One end of a mower's control box has to be closed, and it also carries the one switch and the socket that are reached from the side. The box is a folded tub of 2 mm S355. From the wall's lower front corner, the tub runs 341.5 mm back; the lid's seal lies 308.5 mm up, and the lid slopes from 200 mm back at the top to 173 mm up at the rear. An isolator with a 22 mm neck sits 151 mm back and 262 mm up. A snap-in socket of 48 x 32 mm, made for a 2 mm wall, sits 71 mm back and 254 mm up. A rating plate with four 4 mm rivets, 96 x 102 mm apart, is centred 65 mm back and 142 mm up. Hands push with about 100 N. Rain and dust stay out. 200 a year.

The socket's barbs grip a 2 mm wall, and the tub is 2 mm S355, so this wall is the same sheet. Equal thickness also makes the corner weld to the tub even. It stays flat: the welds to the tub's floor and front hold it, and folds would only get in the way of the weld. The lid doesn't hold it against a push from outside. Even if only a strip 93 mm wide carried the 100 N from the isolator to the front, 151 mm away, it would see 100 x 151 / (93 x 2² / 6) = 244 N/mm² there. The socket's opening leaves 60.8 mm of that strip, and at its front edge, 104 mm from the isolator, it would see 100 x 104 / (60.8 x 2² / 6) = 257 N/mm². S355 yields at 355.

The outline follows the tub's floor, front and rear and the lid's slope, with 4 mm corner radii. Its top edge presses into the lid's seal, so it is cut in one line without notches. The slope and the rear need that seal too: within 0.3 mm of the bare lid, they would let dust in. So both edges lie 2 mm off the lid, as the top does, and press a third into 3 mm foam. At the top of the tub's 42 mm upstand the rear edge steps out by 2 mm, with 0.5 mm radii, and lies flush with the upstand for the weld. The lid's designer is asked to run the foam on down both edges and across the upstand's top, and to let it reach 1 mm lower than that top, so that it is pressed there too. Without this foam the 2 mm gap is open, so this wall must not be fitted until the lid has it. The lid then goes on from behind and above, which presses the foam and doesn't drag it along the rear edge.

One laser cut makes the outline and every opening: 22.5 mm for the isolator, 48.2 x 32.2 mm for the socket and four 4.1 mm rivet holes. Their places then need no marking out. The sheet is large and hands touch it, so its cut edges are broken by 0.3 mm with a brush before welding.

CAD program (FreeCAD, mm):

```python
"""Switch end. x runs forward and z up from the mower's origin; the wall's lower front corner lies at x = -517, z = 398. The sheet is centred on y = 0, with its outside toward -y."""

import FreeCAD as App
import Part
from FreeCAD import Vector
from math import pi, radians, tan

SIDES = (-1, 1)  # the two ways from a pattern's middle
SKIN = 1.5
SHEET = 2
EDGE_BREAK = 0.3  # of the cut edges that a hand meets, on sheet that is too large to tumble
RIVET_HOLE = 4.1
MITRE = 22.5
BOX_REAR = -860
BOX_FRONT = -517
BOX_FLOOR = 400
BOX_TOP = 710
CHAMFER_X = -716
CHAMFER_Z = 572
ISOLATOR_AT, SOCKET_AT, SOCKET_SIZE = (-668, 660), (-588, 652), (48, 32)
GASKET_GAP = 2  # from the wall's edges to the lid, for its 3 mm foam
BOX_UPSTAND = 42  # of the tub's rear
RATING_AT = (-582, 540)
RATING_PITCH = (96, 102)
PANEL_HOLE = 22.5  # for the isolator's 22 mm neck


def square(a, b=None):
    """Corners of a hole pattern a by b."""
    return [(i * a / 2, j * (b or a) / 2) for i in SIDES for j in SIDES]


RATING_RIVETS = [(RATING_AT[0] + x, RATING_AT[1] + z) for x, z in square(*RATING_PITCH)]
LEDGE_Z, UPSTAND_X = BOX_TOP - SKIN - GASKET_GAP, BOX_REAR + SKIN


def broken(sheet, size):
    """A piece of sheet square to y, with the cut edges of its outline and windows broken on both sides; they are brushed on the flat. With no size it is the piece as cut."""
    if not size:
        return sheet
    flats = [f for f in sheet.Faces if f.BoundBox.YLength < 0.01]
    edges = [e for f in flats for wire in f.Wires if wire.Length > 25 * pi for e in wire.Edges]
    return sheet.makeChamfer(size, edges)


def end_wall():
    """The plain sheet of the box's ends, inside the lid and its foam; at the rear it steps out to the tub's upstand."""
    inset, step = (SKIN + GASKET_GAP) * tan(radians(MITRE)), BOX_FLOOR - SHEET + BOX_UPSTAND
    outline = [(BOX_FRONT, BOX_FLOOR - SHEET), (BOX_FRONT, LEDGE_Z), (CHAMFER_X + inset, LEDGE_Z), (UPSTAND_X + GASKET_GAP, CHAMFER_Z - inset),
               (UPSTAND_X + GASKET_GAP, step), (UPSTAND_X, step), (UPSTAND_X, BOX_FLOOR - SHEET)]
    points = [Vector(x, -SHEET / 2, z) for x, z in outline]
    wall = Part.Face(Part.makePolygon(points + points[:1])).extrude(Vector(0, SHEET, 0))
    corners = [e for e in wall.Edges if e.BoundBox.YLength > SHEET / 2]
    wall = wall.makeFillet(2 * SHEET, [e for e in corners if abs(e.CenterOfMass.z - step) > 1])
    corners = [e for e in wall.Edges if e.BoundBox.YLength > SHEET / 2]
    return wall.makeFillet(SHEET / 4, [e for e in corners if abs(e.CenterOfMass.z - step) < 1])  # the step is too short for more


def make_switch_end(edge=EDGE_BREAK):
    def hole(at, diameter):
        return Part.makeCylinder(diameter / 2, 2 * SHEET, Vector(at[0], -SHEET, at[1]), Vector(0, 1, 0))

    width, height = SOCKET_SIZE[0] + 0.2, SOCKET_SIZE[1] + 0.2
    cuts = [hole(ISOLATOR_AT, PANEL_HOLE)]
    cuts.append(Part.makeBox(width, 2 * SHEET, height, Vector(SOCKET_AT[0] - width / 2, -SHEET, SOCKET_AT[1] - height / 2)))
    cuts += [hole(at, RIVET_HOLE) for at in RATING_RIVETS]
    return broken(end_wall().cut(cuts), edge)


result = make_switch_end()
Part.show(result)
```
